Five battery packs of 400 kg stand one above another in our cabinet, each on a shelf. The shelves also tie the rack's two sides together, as its front is open. We need 2,500 a year.

Datum: the middle, the pack's front face, its runners' underside. A lift truck feeds the pack in from the front. Its tank ends at 1,156 mm and is 752 mm wide, 822 mm over the runners, which are 35 mm high and end at 1,152 mm. Two M8 bolts pass its 8 mm front wall, 394 mm either side and 56 mm up.

Posts stand 420 mm either side, at -100 to -60, 570 to 630 and 1,260 to 1,300 mm. Braces cross two shelves behind 1,270 mm. Oil pipes up to 43 mm thick rise at 1,205 mm, 340 mm right and 365 mm left.

Leaked oil must fall through. The lowest shelf has 4 mm below the runners. Range: -20 to +40 °C.

With 4 mm below the runners, everything must fold upward. I cut the shelf from 4 mm S235 and bend up sides 68 mm high, which stiffen it, meet the posts and guide the pack with 5 mm of play a side.

In front, only a 32 mm high arm on each side runs on to the post. As the pack's middle passes the front edge, its whole weight may rest there, 1.96 kN a side. The arm's share is 1.71 kN at 80 mm, and 1.71 kN x 80 mm / (4 x 32² / 6 mm³) = 200 MPa. S235 yields at 235 MPa, so the arm holds, but with only 17% in hand before its edges yield; the whole section yields at 1.7 times the load.

Above the arms, two tabs turn inward and take the M8 bolts in tapped holes. They start 44 mm up, so the runners pass beneath, and stay 8 mm off the tank. Rear tabs stop the runners 5 mm behind their place, or the tank 1 mm behind its own if the pack stands to one side.

Two windows, 620 x 380 mm, let oil through and save 15 kg. Behind the pack the sheet narrows to 300 mm, so the pipes pass, then widens into an upturned back that meets the sides and, on two shelves, a brace.

The model, in FreeCAD:

```python
"""Pack shelf. Ties the frame's two sides together, and by its back, whose ends are welded to its sides, to the rear braces. The pack's runners lie on z = 0;
the front tabs take its bolts, the rear tabs are its stop, and the risers pass behind them."""

import math
import FreeCAD as App
import Part
from FreeCAD import Vector

FRAME_W = 920
FRAME_D = 1400
SIDES = (-1, 1)
TUBE = 40
BAY = FRAME_W / 2 - TUBE  # half the clear width
BRACE = (30, 40, 3)
PACK_Y = 100
TUB_W = 752
PACK_L = 1156
PACK_WALL = 8
RUNNER_DROP = 2
EAR_X = 394
EAR_Z = 54
RAIL_T, RAIL_H, RAIL_Y, RAIL_STOP_H = 4, 68, (15 - PACK_Y, FRAME_D - BRACE[0] - PACK_Y), 25  # the shelf and its folded sides
RAIL_WINDOW, RAIL_WINDOW_Y, RAIL_NECK, RAIL_BACK = (620, 380, 30), (330, 840), 300, 32


def span(size, middle=0):
    return middle - size / 2, middle + size / 2


def block(xs, ys, zs):
    return Part.makeBox(xs[1] - xs[0], ys[1] - ys[0], zs[1] - zs[0], Vector(xs[0], ys[0], zs[0]))


def outline(corners):
    """Face through square corners, each given as its point and its radius (0 for a sharp one)."""
    bends = []
    for i, (p, r) in enumerate(corners):
        back = (corners[i - 1][0] - p).normalize()
        on = (corners[(i + 1) % len(corners)][0] - p).normalize()
        bends.append((p + back * r, p + (back + on) * (r * (1 - math.sqrt(0.5))), p + on * r))
    edges = []
    for i, (start, middle, end) in enumerate(bends):
        if corners[i][1]:
            edges.append(Part.Arc(start, middle, end).toShape())
        edges.append(Part.LineSegment(end, bends[(i + 1) % len(bends)][0]).toShape())
    return Part.Face(Part.Wire(edges))


def fold(path, t, along):
    """Sheet whose middle follows path, bent square at an inside radius of one thickness, and extruded along a vector."""
    points = [Vector(*p) for p in path]
    normals = [along.cross(b - a).normalize() for a, b in zip(points, points[1:])]
    left, right = [], []
    for i, p in enumerate(points):
        a, b = normals[max(i - 1, 0)], normals[min(i, len(normals) - 1)]
        mitre = (a + b) * (t / 2 / (1 + a.dot(b)))
        if i in (0, len(points) - 1):
            radii = (0, 0)
        elif mitre.dot(points[i + 1] - p) > 0:  # the left is the inside of the bend
            radii = (t, 2 * t)
        else:
            radii = (2 * t, t)
        left.append((p + mitre, radii[0]))
        right.append((p - mitre, radii[1]))
    return outline(left + right[::-1]).extrude(along)


m, x, (front, rear), ear = RAIL_T / 2, BAY - RAIL_T / 2, RAIL_Y, EAR_Z + RUNNER_DROP
ends, tab = (PACK_WALL + 12, PACK_L - 8), (2 * ear - RAIL_H, RAIL_H)
back_x = span(2 * (BAY - RAIL_T) - 1)
stop_x = (TUB_W / 2, BAY - 2 * RAIL_T - 2)

parts = [
    fold([(-x, ends[0], RAIL_H), (-x, ends[0], -m), (x, ends[0], -m), (x, ends[0], RAIL_H)],
         RAIL_T, Vector(0, ends[1] - ends[0], 0)),
    block(span(RAIL_NECK), (ends[1], rear - RAIL_BACK), (-RAIL_T, 0)),
    fold([(back_x[0], rear - RAIL_BACK, -m), (back_x[0], rear - m, -m), (back_x[0], rear - m, RAIL_STOP_H)],
         RAIL_T, Vector(back_x[1] - back_x[0], 0, 0)),
]
for s in SIDES:
    stop_y = PACK_L + 1 + m
    parts += [
        fold([(s * stop_x[0], ends[1], -m), (s * stop_x[0], stop_y, -m), (s * stop_x[0], stop_y, RAIL_STOP_H)],
             RAIL_T, Vector(s * (stop_x[1] - stop_x[0]), 0, 0)),
        block(span(RAIL_T, s * x), (ends[1], rear), (2 * RAIL_T, RAIL_H)),
        block(span(RAIL_T, s * x), (front, ends[0]), (2 * RAIL_T, tab[0] - RAIL_T)),
        fold([(s * x, ends[0], tab[0]), (s * x, PACK_WALL + m, tab[0]), (s * (EAR_X - 10), PACK_WALL + m, tab[0])],
             RAIL_T, Vector(0, 0, tab[1] - tab[0])),
    ]
shelf = parts[0].multiFuse(parts[1:])

cuts = []
window_w, window_l, window_r = RAIL_WINDOW
for y in RAIL_WINDOW_Y:
    (x0, x1), (y0, y1) = span(window_w), span(window_l, y)
    corners = [(Vector(u, v, -RAIL_T), window_r) for u, v in ((x0, y0), (x1, y0), (x1, y1), (x0, y1))]
    cuts.append(outline(corners).extrude(Vector(0, 0, RAIL_T)))
for s in SIDES:
    cuts.append(Part.makeCylinder(8 / 2, RAIL_T, Vector(s * EAR_X, PACK_WALL, ear), Vector(0, 1, 0)))

result = shelf.cut(cuts).removeSplitter()
Part.show(result)
```
